We need the outer wall of a closed motor, 1,000 a year, between a front plate and a rear cover, both Ø98.5. The plate's front face is z = 0; the seams are at z 5 and 25, and the leads leave at 0°.

The plate offers a lip Ø81.55 up to z 7, M2 threads on Ø86 at 22.5° + 45°k, and a 2 mm pin at radius 42.5, 180°, up to z 7.2. The Ø81 stator is already in place when the wall goes on. The rotor, Ø88.8, turns from z 7.9 to 22.

The cover has a spigot Ø90.45 with an O-ring, from z 22.5, and eight M2 screws on Ø94.5 at -1.5° + 45°k, entering 4.7.

Three leads in 2.1 mm sleeves cross the front seam and must be gripped. The plate's half of their way is 0.9 deep, then, from radius 45.5, a grommet notch 9 wide and 1.7 deep with a cross slot 12.5 x 1.5.

It carries 200 N and 2.4 N m, and sheds heat to still air.

Aluminium 6061-T6 tube suits a light wall that must shed heat. Both seats are turned in one chucking, so the cover's bearing lines up with the plate's. The ring is then parted off, drilled, notched and black anodised.

An inner flange 2 thick takes the screws into the plate. Its 81.6 bore passes over the stator and centres on the lip with 0.05 play. Countersinks keep the screw heads low, because the rotor starts only 0.9 above the flange. A radial slot 2.1 wide takes the pin and sets the angle without fighting the lip.

The flange's half of the lead way is 0.9 deep, so the closed gap is 1.8 and squeezes each sleeve by 0.3.

Nine rounded grooves, 0.5 deep at a pitch of 2, lengthen the outer profile by 3.7 over 20, nearly a fifth more surface. In still air that sheds hardly any more heat, because the layer of warm air on the wall is about 5 thick and bridges them. So reckon the cooling as for a plain wall, and leave the grooves out if the threads need the metal. They cost strength: outside the cover screws' threads the wall drops from 1.0 to 0.5 at a groove.

The model, in CadQuery:

```python
"""Ribbed ring. The wall of the case, with nine shallow grooves; its inner flange is screwed to the plate and clamps the leads."""

import math
import cadquery as cq

CASE_D = 98.5
CASE_R = CASE_D / 2
FRONT_SEAM = 5
RING_H = 20
REAR_SEAM = FRONT_SEAM + RING_H
GROOVES, GROOVE_PITCH, GROOVE_DEPTH, GROOVE_R, RIB_R = 9, 2, 0.5, 0.5, 0.3  # depth
EDGE = 0.2  # broken edges
HOLES_ANGLE = -1.5  # the case's hole patterns, from the leads
COVER_SCREWS, COVER_SCREW_PCD = 8, 94.5
SCREW_D, SCREW_CLEAR_D = 2, 2.2  # all screws are M2, set with thread locker at 0.15 N m
RING_HOLE = (SCREW_D, 0.4, 5.5, 6.5)  # depth
DRILL_POINT = 140
MOUTH = 0.1  # countersink at each tapped hole, a side
RING_BORE_D = 90.5
LIP_D, LIP_H = 81.6, 2  # the ring's flange passes over the stator and is centred by the plate's lip
LIP_Z = FRONT_SEAM + LIP_H
RING_SCREWS = 8
RING_SCREW_PCD = 86
RING_SCREW_SINK_D = 4
DOWEL_D = 2
DOWEL_ANGLE = 180
DOWEL_SLOT_W = 2.1
DOWEL_SLOT_R = 42.8
LEAD_Z = FRONT_SEAM  # plate and ring each have half of the lead exit
SPLICE_X = 37
JAW_GAP = 1.8  # plate and flange clamp the sleeved leads, 0.3 tight over 4.7 of their length; the 2 mm crimps on their inner ends can't pass
NOTCH_W = 9
NOTCH_H = 3.4
GROMMET_X = 45.5
GROMMET_FLANGE_W, GROMMET_FLANGE_T = 11, 1.5  # its flange lies in a cross slot, with the jaws behind it

RING_OUTSIDE = [(CASE_R - EDGE, REAR_SEAM), (CASE_R, REAR_SEAM - EDGE), (CASE_R, FRONT_SEAM + EDGE), (CASE_R - EDGE, FRONT_SEAM)]
RING_BORE = [(RING_BORE_D / 2 + 0.25, REAR_SEAM), (RING_BORE_D / 2, REAR_SEAM - 0.45), (RING_BORE_D / 2, LIP_Z + EDGE),
             (RING_BORE_D / 2 - EDGE, LIP_Z), (LIP_D / 2, LIP_Z), (LIP_D / 2, FRONT_SEAM + 0.3), (LIP_D / 2 + 0.3, FRONT_SEAM)]
GROOVE_ZS = [FRONT_SEAM + RING_H / 2 + GROOVE_PITCH * (k - (GROOVES - 1) / 2) for k in range(GROOVES)]
GROOVE_SLOPE = math.acos(1 - GROOVE_DEPTH / (GROOVE_R + RIB_R))  # where the round of a rib runs into that of a groove
GROOVE_HALF_W = (GROOVE_R + RIB_R) * math.sin(GROOVE_SLOPE)


def turned(points):
    """A closed outline (radius, z), revolved about Z."""
    return cq.Workplane("XZ").polyline(points).close().revolve(360, (0, 0, 0), (0, 1, 0))


def tapped_hole(d, pitch, tapped, drilled, point=DRILL_POINT, mouth=MOUTH):
    """What a blind tapped hole takes away, from z = 0 down."""
    core = (d - pitch) / 2
    tip = core * math.tan(math.radians(90 - point / 2))
    return turned([(0, 0), (d / 2 + mouth, 0), (d / 2, -mouth), (d / 2, -tapped), (core, -tapped), (core, -drilled),
                   (0, -drilled - tip)])


def lead_exit():
    """The way of the leads through the front seam: the gap between the jaws, then the grommet's cross slot and notch."""
    gap = cq.Workplane("XY", origin=(SPLICE_X, 0, LEAD_Z)).box(
        CASE_R - SPLICE_X, NOTCH_W, JAW_GAP, centered=(False, True, True))
    notch = cq.Workplane("XY", origin=(GROMMET_X, 0, LEAD_Z)).box(
        CASE_R - SPLICE_X, NOTCH_W, NOTCH_H, centered=(False, True, True))
    cross_slot = (
        cq.Workplane("XY", origin=(GROMMET_X + GROMMET_FLANGE_T / 2, 0, LEAD_Z))
        .slot2D(GROMMET_FLANGE_W + GROMMET_FLANGE_T, GROMMET_FLANGE_T, 90)
        .extrude(NOTCH_H / 2, both=True)
    )
    return gap.union(notch).union(cross_slot)


ring = turned(RING_OUTSIDE + RING_BORE[::-1])

flank_r, flank_z = CASE_R - RIB_R * (1 - math.cos(GROOVE_SLOPE)), GROOVE_R * math.sin(GROOVE_SLOPE)
rib_r = CASE_R - RIB_R * (1 - math.cos(GROOVE_SLOPE / 2))  # halfway round a rib's edge
rib_z = GROOVE_HALF_W - RIB_R * math.sin(GROOVE_SLOPE / 2)
for z in GROOVE_ZS:
    groove = (
        cq.Workplane("XZ")
        .moveTo(CASE_R, z - GROOVE_HALF_W)
        .threePointArc((rib_r, z - rib_z), (flank_r, z - flank_z))
        .threePointArc((CASE_R - GROOVE_DEPTH, z), (flank_r, z + flank_z))
        .threePointArc((rib_r, z + rib_z), (CASE_R, z + GROOVE_HALF_W))
        .lineTo(CASE_R + 1, z)
        .close()
        .revolve(360, (0, 0, 0), (0, 1, 0))
    )
    ring = ring.cut(groove)

# upper half of the lead exit
ring = ring.cut(lead_exit())

# slot for the dowel and countersunk holes in the flange
dowel_slot = (
    cq.Workplane("XY", origin=(0, 0, FRONT_SEAM))
    .polarArray(DOWEL_SLOT_R - DOWEL_D, DOWEL_ANGLE, 360, 1)
    .slot2D(2 * DOWEL_D + DOWEL_SLOT_W, DOWEL_SLOT_W)
    .extrude(LIP_H)
)
ring = (
    ring.cut(dowel_slot)
    .copyWorkplane(cq.Workplane("XY", origin=(0, 0, LIP_Z)))
    .polarArray(RING_SCREW_PCD / 2, 180 / RING_SCREWS, 360, RING_SCREWS)  # one on each side of the leads' jaws
    .cskHole(SCREW_CLEAR_D, RING_SCREW_SINK_D, 90, depth=LIP_H)
)

cover_hole = tapped_hole(*RING_HOLE).val()
cover_holes = (
    cq.Workplane("XY", origin=(0, 0, REAR_SEAM))
    .polarArray(COVER_SCREW_PCD / 2, HOLES_ANGLE, 360, COVER_SCREWS, rotate=False)
    .eachpoint(lambda loc: cover_hole.moved(loc), useLocalCoordinates=True)
)
ring = ring.cut(cover_holes)

result = ring
```
